- Job: one of two upright rails that carry the nose of a toy robot built from blocks.
- Block system: 3.8 mm holes on a 6.4 mm grid, 6.4 mm thick, edges 4.4 mm from the last hole. Pieces push together by hand.
- Datum: the lowest, foremost hole; x runs rearward, y up.
- Plates 6.4 mm thick lie on the top edge at y = 17.2. Their 3.8 mm holes to be used are at x = 6.4, 19.2, 32 and 44.8, and at 96, 108.8 and 121.6.
- Two bumper strips, 3.4 mm thick, stand against the front edge at x = -4.4, with holes at y = 0 and 12.8.
- A side bracket's pegs, 3.1 mm long, enter the rail's face at (0, 6.4) and (12.8, 6.4).
- Like many blocks of the system, the rail has one wider hole, 5.4 mm, at (64, 12.8). Nothing in this robot uses it.
- The floor is at y = -20.1.
- Load: 3.4 N along the rail when the robot pushes an obstacle.
- 40,000 a year.

The farthest plate hole is at 121.6 mm, so twenty holes would just reach it; I take 21. Three rows bring the top edge to 17.2 mm and put a hole behind each bracket peg.

ABS suits pegs that children push in and pull out, and 40,000 a year pays for a mould. It parts in the middle of the thickness, so the edge pegs and both faces come free without slides. A solid bar would sink and cool slowly. Instead there is a 1.2 mm rim, a 1.6 mm web and a 1 mm wall round each hole. The rims alone have 15 mm², so the push causes only 0.2 MPa.

The walls of the 3.8 mm holes along the edges are joined to the rim. Left free, they would stand only 0.3 mm off it, and the mould would not last: the steel between would be a blade 2.4 mm high. So each of these gaps is filled over a length of 3.2 mm, centred on its hole, and the steel beside it starts at about 0.8 mm. The plastic between hole and edge is 2.5 mm thick there, which may leave a faint sink mark but harms no fit. Between neighbouring 3.8 mm holes the steel still narrows to 0.6 mm, but it thickens to 1.6 mm within 1.6 mm each way. The pocket walls have 0.5° of draft, which is 0.02 mm over their depth, so that they don't drag on the steel.

Pegs stand at every second hole. They are 3.1 mm long, so they end inside the 3.4 mm strips. A 3.87 mm split bead grips. The root is snug only across the row, and leaves 0.15 mm each way along it for shrinkage over 115 mm. The sprue stands on a small post near mid-length, which halves the flow path.

The model, in CadQuery:

```python
"""Block 3x21."""

import math
import cadquery as cq

PITCH = 6.4
THICK = 6.4
EDGE = 4.4  # from the last hole to the edge
HOLE, RING = 3.8, 5.8
BIG_HOLE, BIG_RING = 5.4, 7.4
RIM = 1.2
WEB = 1.6
BRIDGE_W = 3.2  # of the bridges that join the edge holes' walls to the rim, where the mould would need thin blades
GATE_POST = 2.0  # stands in one pocket, under the sprue
PEG_L, PEG_TIP_R, PEG_BEAD_W, PEG_ROOT_L, SLOT = 3.1, 0.7, 0.4, 0.5, 0.9
PEG, PEG_WAIST, PEG_ROOT = HOLE + 0.07, 3.5, HOLE + 0.02  # a peg's bead grips, its waist lets the halves spring, its snug root holds it square
PEG_LAND = 1.5  # the root is a diamond pin: snug only on two lands of this width, and cut back to the waist toward the other pegs
DRAFT, POCKET_DRAFT = 1, 0.5
PLAY = 0.1


def peg():
    """A split peg along +z with a bead behind its round tip, its root sunk into what carries it. Its lands lie at the ends of its slot, across its row."""
    bead = PEG_L - PEG_TIP_R - PEG_BEAD_W
    body = (
        cq.Workplane("XZ")
        .moveTo(0, -0.3)
        .lineTo(PEG_ROOT / 2, -0.3)
        .lineTo(PEG_ROOT / 2, PEG_ROOT_L)
        .lineTo(PEG_WAIST / 2, PEG_ROOT_L + 0.2)
        .lineTo(PEG_WAIST / 2, bead - 0.3)
        .lineTo(PEG / 2, bead)
        .lineTo(PEG / 2, PEG_L - PEG_TIP_R)
        .tangentArcPoint((PEG / 2 - PEG_TIP_R, PEG_L), relative=False)
        .lineTo(0, PEG_L)
        .close()
        .revolve(360, (0, 0), (0, 1))
    )
    diamond = (
        cq.Workplane("XY", origin=(0, 0, PEG_L / 2))
        .circle(PEG)
        .circle(PEG_WAIST / 2)
        .extrude(-2 * PEG_L)
        .cut(cq.Workplane("XY").box(3 * PEG, PEG_LAND, 6 * PEG_L))
    )
    slot = cq.Workplane("XY", origin=(0, 0, PLAY)).box(2 * PEG, SLOT, PEG_L, centered=(True, True, False))
    return body.cut(diamond).cut(slot)


def on_edge(x, y, heading):
    """Where a peg stands on a block's edge, its slot through the block's thickness."""
    return cq.Location((x, y, 0), (0, 0, 1), heading) * cq.Location((0, 0, 0), (0, 1, 0), 90)


rows = 3
columns = 21
big = [(10, 2)]

right, top = (columns - 1) * PITCH + EDGE, (rows - 1) * PITCH + EDGE
length, width = right + EDGE, top + EDGE
middle = ((right - EDGE) / 2, (top - EDGE) / 2)

pegs = [(i * PITCH, top, 90) if i % 2 else (i * PITCH, -EDGE, -90) for i in range(columns)]
pegs += [(right, j * PITCH, 0) if j % 2 else (-EDGE, j * PITCH, 180) for j in range(rows)]
small_holes = [(i * PITCH, j * PITCH) for i in range(columns) for j in range(rows) if (i, j) not in big]
big_holes = [(i * PITCH, j * PITCH) for i, j in big]
gate = ((columns // 2 - 0.5) * PITCH, (rows // 2 - 0.5) * PITCH)
# from each edge hole toward its edge; the big hole's wall reaches the rim by itself
bridges = [(i * PITCH, j * PITCH, heading) for j, heading in ((0, -90), (rows - 1, 90)) for i in range(columns) if (i, j) not in big]
bridges += [(i * PITCH, j * PITCH, heading) for i, heading in ((0, 180), (columns - 1, 0)) for j in range(rows)]

# one wide pocket, in which the drafted walls then stand
flare = THICK * math.tan(math.radians(POCKET_DRAFT))
pocket = (
    cq.Workplane("XY", origin=(*middle, WEB / 2))
    .rect(length - 2 * RIM, width - 2 * RIM)
    .workplane(offset=THICK)
    .rect(length - 2 * RIM + 2 * flare, width - 2 * RIM + 2 * flare)
    .loft()
)
body = (
    cq.Workplane("XY", origin=(*middle, 0))
    .rect(length, width)
    .extrude(THICK / 2, taper=DRAFT)
    .cut(pocket)
)

floor = cq.Workplane("XY", origin=(0, 0, WEB / 2))
wall_height = (THICK - WEB) / 2
for places, diameter in ((small_holes, RING), (big_holes, BIG_RING), ([gate], GATE_POST)):
    body = body.union(floor.pushPoints(places).circle(diameter / 2).extrude(wall_height, taper=POCKET_DRAFT))

bridge_places = [
    cq.Location((x, y, 0), (0, 0, 1), heading) * cq.Location((RING / 2, 0, 0))
    for x, y, heading in bridges
]
body = body.union(floor.pushPoints(bridge_places).rect(RIM, BRIDGE_W).extrude(wall_height, taper=POCKET_DRAFT))

body = body.mirror("XY", union=True)

for places, diameter in ((small_holes, HOLE), (big_holes, BIG_HOLE)):
    body = body.cut(cq.Workplane("XY").pushPoints(places).circle(diameter / 2).extrude(THICK, both=True))

stud = peg().val()
result = body.union(cq.Workplane("XY").newObject([stud.moved(on_edge(*p)) for p in pegs]))
```
